Two lower side rails of a machine's welded base, 40 mm square tube, run parallel with their inner faces 434 mm apart. This part joins them at each end of the base, flush with them above and below, and keeps them square. A sheet end panel is held 1 mm off its outer face by two M5 screws, 105 mm either side of the middle and 15 mm above the rails' underside; only the outside can be reached once the panel is on. The panel is earthed through these screws. At the rear a 6 mm plate is also welded to the inner face. Each rail stands on swivel casters whose wheels can touch the floor up to 38 mm inboard of its centre line, and on a bad floor one caster can carry 90 kg. The hall is dry but full of coating powder. We need 120 a year.

The load is small. A caster twists its rail with up to 90 × 9.81 × 0.038 = 34 N m, and in 40 × 3 mm square tube (section modulus 4,700 mm³) that is about 7 MPa. So the rails decide the section: the same 40 mm tube ends flush with them and comes from the same stock.

It is S235, sawn square to 434 mm and welded between the rails, then powder coated with the frame. A 3 mm wall is too thin for a good M5 thread, so the panel screws go into rivet nuts, which set from outside. Their two 7 mm holes lie 210 mm apart and 5 mm below the tube's middle, and go through the outer wall only. The inner wall stays whole, and flat for the plate at the rear. Each hole, and the 10 mm seat of the nut's flange round it, is masked before coating: paint there could cut the panel off from earth, and a charged panel can spark and light the powder.

The part in CadQuery (millimetres):

```python
"""Sill. The origin is the tube's middle, and the outer face looks toward -y; BASE_BOTTOM, LOWER_Z and SKIRT_SCREW_Z are heights above the floor."""

import cadquery as cq

BASE_W = 520
BASE_BOTTOM = 80
HOOD_T = 2
PANEL_SCREW_X = 105
SKIRT_SCREW_Z = 95
TUBE = 40
TUBE_WALL = 3
NUT_HOLE, NUT_FLANGE = 7, 1  # M5 rivet nuts; the covers stand on their flanges, clear of the frame
CROSS_L = BASE_W - 2 * (HOOD_T + NUT_FLANGE + TUBE)
LOWER_Z = BASE_BOTTOM + TUBE / 2
SIDES = (-1, 1)


def square_tube(size, wall, length):
    bore = size - 2 * wall
    outer = cq.Workplane("XY").box(length, size, size).edges("|X").fillet(2 * wall)
    inner = cq.Workplane("XY").box(length, bore, bore).edges("|X").fillet(wall)
    return outer.cut(inner)


nut_holes = (
    cq.Workplane("XZ")
    .pushPoints([(s * PANEL_SCREW_X, SKIRT_SCREW_Z - LOWER_Z) for s in SIDES])
    .circle(NUT_HOLE / 2)
    .extrude(TUBE / 2)
)

result = square_tube(TUBE, TUBE_WALL, CROSS_L).cut(nut_holes)
```
